- Job: holds one hand-turned clamp screw, which pushes a plate rearward against glass gel moulds. A stand has one strip at the left and one at the right.
- Datum: the pocket's floor, at the side wall's inner face; x toward the middle, z up, in mm. The strip's rear face is y 0.
- Side wall: acrylic, 150 high, bonded at x 0.
- Base: acrylic, bonded at z 0.
- Screw: nylon, M8 x 1.25, axis at x 17, z 75. Its shank is 45 long and must reach 32.5 behind the rear face, with 1.25 of thread run-out under the collar. That leaves at most 11 for the strip.
- The gel must stay visible: keep clear beyond x 43.
- Load: 350 N forward on the thread, from a student's full finger strength.
- Wet hands, detergent, up to 50 °C.
- Yearly need: 600.

This strip is a short cantilever: the screw pushes it forward 17 mm from the side seam. I choose 8 mm cast acrylic. The mean seam stress is 350 × 17 / (150 × 8² / 6) = 3.7 MPa; 6 mm sheet would raise it to 6.6 MPa. The stress peaks beside the screw, so the cemented joint needs a load test.

The same 8 mm gives the M8 thread one diameter of depth, less the countersinks. It also stays under the 11 mm that the screw's length allows.

A width of 34 mm puts the hole in the middle and leaves the view clear. The hole is at mid-height too, and both its mouths are countersunk to 8.6 mm, so one part serves either side.

Router and tap do the work. The top and the free upright edge are broken by 0.5 mm on both faces. The foot and the side seam are left square to take cement.

The model, in CadQuery:

```python
"""Front strip, drawn lying flat: the origin is the middle of one face, X runs toward the free edge and Y toward the top."""

import cadquery as cq

EDGE = 0.5  # broken edges
WALL_H = 150
STRIP_W = 34
STRIP_T = 8
THREAD = 8
COUNTERSINK = 8.6
ON_FLOOR = (True, True, False)


def top_and_side(piece):
    """The top edge and the free upright edge of a wall, on both faces; the seams stay square."""
    return piece.edges("(>X and |Y) or (>Y and |X)")


strip = cq.Workplane("XY").box(STRIP_W, WALL_H, STRIP_T, centered=ON_FLOOR)
strip = top_and_side(strip).chamfer(EDGE)
strip = (
    strip.faces(">Z")
    .workplane(origin=(0, 0, 0))
    .hole(THREAD)
    .edges("%CIRCLE")  # either face may be the front
    .chamfer((COUNTERSINK - THREAD) / 2)
)

result = strip
```
